Design the removable side skin of a battery cabinet, 2,000 a year. One person opens it with a key and no other tool, and then undoes its earth wire; unlocked, it must not fall.

Heights are from the deck, depths inward from the cabinet's side face, lengths from the frame's middle.
- Opening: posts at ±448; top frame's edge at 1,887.
- Deck: slots at ±300, 32 long and 4 wide, centred 22 deep.
- Top brace: web from depth 15 to 17. Near the posts its upper edge is at 1,676, with free space behind. Its lower flange is at 1,601, reaching to depth 35.
- Cam lock: hole 19.2 with flats at 16.2, head 23 × 2.5; the cam, 18.2 to 22.2 behind the head, turns up to 32 above its axis.
- Two pocket grips: cut-outs 86 × 30, rims 94 × 38 × 1.5.
- Three ribs, 860 × 80 × 12, welded inside the sheet and centred at 181, 761 and 1,341; the lowest bears the earth wire's M6 stud at its middle.

Cabinets stand bolted side by side, so nothing may project beyond the side face.

With no screws allowed, gravity holds the panel. It stands on the deck with two hooks that drop 7 mm into the slots. Near its top, an ear on each upright flange reaches 7 mm down behind the brace's web, with 0.5 mm of play. A 9 mm lift frees all four; 11 mm of air above the panel allows it. An unlocked panel therefore stays up until it is lifted.

The lock's axis is at 1,567.5, so the turned-up cam ends 1.5 mm under the brace's flange. The locked panel can rise only that far, and the hooks hold.

Lock and grips sit in embossed dishes, 3.5 and 2 mm deep, which puts their rims 1 and 0.5 mm below the face.

The sheet is 1.2 mm DC01, 892 × 1,876 mm, with four 14 mm flanges that stiffen its edges and stay 1 mm off the brace. A turret press makes the cut-outs and dishes; the brake bends the hooks first, then the flanges. The ribs and the earth stud are then welded in. Powder coating follows, with the stud masked.

The part in CadQuery (millimetres):

```python
"""Side panel. Its outer face is z = 0, with the cabinet toward -z, and y is up.

The origin is the panel's middle, 938 above the deck. DECK, POST_TOP, BRACE_Z, SIDE_MID, SIDE_LOCK_Z
and the grips' 1050 are heights above the floor, which lies 79 under the deck.
"""

import cadquery as cq

WIDTH = 600
HALF = WIDTH / 2
SKIN_R = 2  # inside radius of the folds
FRAME_FRONT, FRAME_REAR = 34, 1050
FRAME_DEPTH = FRAME_REAR - FRAME_FRONT
DECK = 79
POST_D = 60
POST_TOP = 1966
BAY_HALF = 262  # from the cabinet's middle; the back of the brace's web lies UPRIGHT_D further out
UPRIGHT_D = 21
BRACE_Z = (600, 1160, 1720)
BRACE_H = 80
BRACE_NOTCH = 10
CAM_L = 32
SIDE_T, SIDE_D, SIDE_GAP, SIDE_LIFT = 1.2, 14, 2, 9
SIDE_W, SIDE_H = FRAME_DEPTH - 2 * POST_D - 2 * SIDE_GAP, POST_TOP - SIDE_LIFT - SIDE_GAP - DECK
SIDE_MID = DECK + SIDE_H / 2
HOOK_Y = 300
HOOK_W = 30
HOOK_IN = 22
HOOK_DROP = SIDE_LIFT - SIDE_GAP
EAR_PLAY = 0.5
EAR_IN, EAR_W, EAR_H, EAR_NOTCH = HALF - BAY_HALF - UPRIGHT_D + EAR_PLAY, 8, 30, (5, 10)
EAR_Y = BRACE_Z[-1] + (BRACE_H - BRACE_NOTCH) / 2 - HOOK_DROP - SIDE_MID
SIDE_CAM_PLAY = 1.5
LOCK_CUT = 19.2
LOCK_CUT_FLATS = 16.2
SIDE_LOCK_Z = BRACE_Z[-1] - BRACE_H / 2 - SIDE_CAM_PLAY - CAM_L
LOCK_DISH_D, LOCK_DISH_H, LOCK_DISH_Y = 32, 3.5, SIDE_LOCK_Z - SIDE_MID  # lock and grips lie sunk, so the cabinet stands flush against the next one
SIDE_GRIPS = [(s * 150, 1050 - SIDE_MID) for s in (-1, 1)]
SIDE_GRIP_CUT = (86, 30)
GRIP_DISH, GRIP_DISH_R, GRIP_DISH_H = (96, 40), 4, 2


def channel(plane, width, depth, t, radius, length):
    """A channel with its back on z = 0 and its flanges toward -z."""
    w, r = width / 2, radius + t
    return (
        cq.Workplane(plane)
        .moveTo(w, -depth)
        .lineTo(w, -r)
        .tangentArcPoint((w - r, 0), relative=False)
        .lineTo(r - w, 0)
        .tangentArcPoint((-w, -r), relative=False)
        .lineTo(-w, -depth)
        .lineTo(t - w, -depth)
        .lineTo(t - w, -r)
        .tangentArcPoint((r - w, -t), relative=False)
        .lineTo(w - r, -t)
        .tangentArcPoint((w - t, -r), relative=False)
        .lineTo(w - t, -depth)
        .close()
        .extrude(length / 2, both=True)
    )


def pan(length, width, depth, t, radius):
    """A sheet with its face on z = 0 and four flanges folded down."""
    corner = t + radius
    return channel("XZ", length, depth, t, radius, width - 2 * corner).union(
        channel("YZ", width, depth, t, radius, length - 2 * corner)
    )


foot = -SIDE_H / 2
panel = pan(SIDE_W, SIDE_H, SIDE_D, SIDE_T, SKIN_R)

for x in (-HOOK_Y, HOOK_Y):
    hook = (
        cq.Workplane("YZ", origin=(x, 0, 0))
        .moveTo(foot, -SIDE_D)
        .lineTo(foot, SKIN_R - HOOK_IN)
        .tangentArcPoint((foot - SKIN_R, -HOOK_IN), relative=False)
        .lineTo(foot - HOOK_DROP, -HOOK_IN)
        .lineTo(foot - HOOK_DROP, -HOOK_IN - SIDE_T)
        .lineTo(foot - SKIN_R, -HOOK_IN - SIDE_T)
        .tangentArcPoint((foot + SIDE_T, SKIN_R - HOOK_IN), relative=False)
        .lineTo(foot + SIDE_T, -SIDE_D)
        .close()
        .extrude(HOOK_W / 2, both=True)
    )
    panel = panel.union(hook)

for x in (-SIDE_W / 2, SIDE_W / 2 - SIDE_T):  # an ear on each upright flange
    ear = cq.Workplane(origin=(x, EAR_Y, -EAR_IN - EAR_W)).box(
        SIDE_T, EAR_H, EAR_IN + EAR_W - SIDE_D, centered=False
    )
    panel = panel.union(ear)
notch = cq.Workplane(origin=(-SIDE_W / 2, EAR_Y - EAR_NOTCH[0], -EAR_IN)).box(
    SIDE_W, sum(EAR_NOTCH), EAR_NOTCH[0], centered=False
)
panel = panel.cut(notch)  # its notch drops over the brace's web


def dishes(z):
    """Embossed dishes for the lock and the grips, going down from z."""
    lock = cq.Solid.makeCone(
        LOCK_DISH_D / 2 + LOCK_DISH_H,
        LOCK_DISH_D / 2,
        LOCK_DISH_H,
        pnt=cq.Vector(0, LOCK_DISH_Y, z),
        dir=cq.Vector(0, 0, -1),
    )
    outline = (
        cq.Sketch()
        .push(SIDE_GRIPS)
        .rect(*(size + 2 * GRIP_DISH_H for size in GRIP_DISH))
        .reset()
        .vertices()
        .fillet(GRIP_DISH_R + GRIP_DISH_H)
    )
    grips = cq.Workplane(origin=(0, 0, z)).placeSketch(outline).extrude(-GRIP_DISH_H, taper=45)
    return grips.union(cq.Workplane(obj=lock))


panel = panel.union(dishes(-SIDE_T)).cut(dishes(0))

grip_cuts = (
    cq.Workplane(origin=(0, 0, -GRIP_DISH_H))
    .pushPoints(SIDE_GRIPS)
    .rect(*SIDE_GRIP_CUT)
    .extrude(-SIDE_T)
)
lock_cut = (
    cq.Workplane(origin=(0, LOCK_DISH_Y, -LOCK_DISH_H))
    .placeSketch(cq.Sketch().circle(LOCK_CUT / 2).rect(LOCK_CUT_FLATS, LOCK_DISH_D, mode="i"))
    .extrude(-SIDE_T)
)
panel = panel.cut(grip_cuts).cut(lock_cut)

result = panel
```
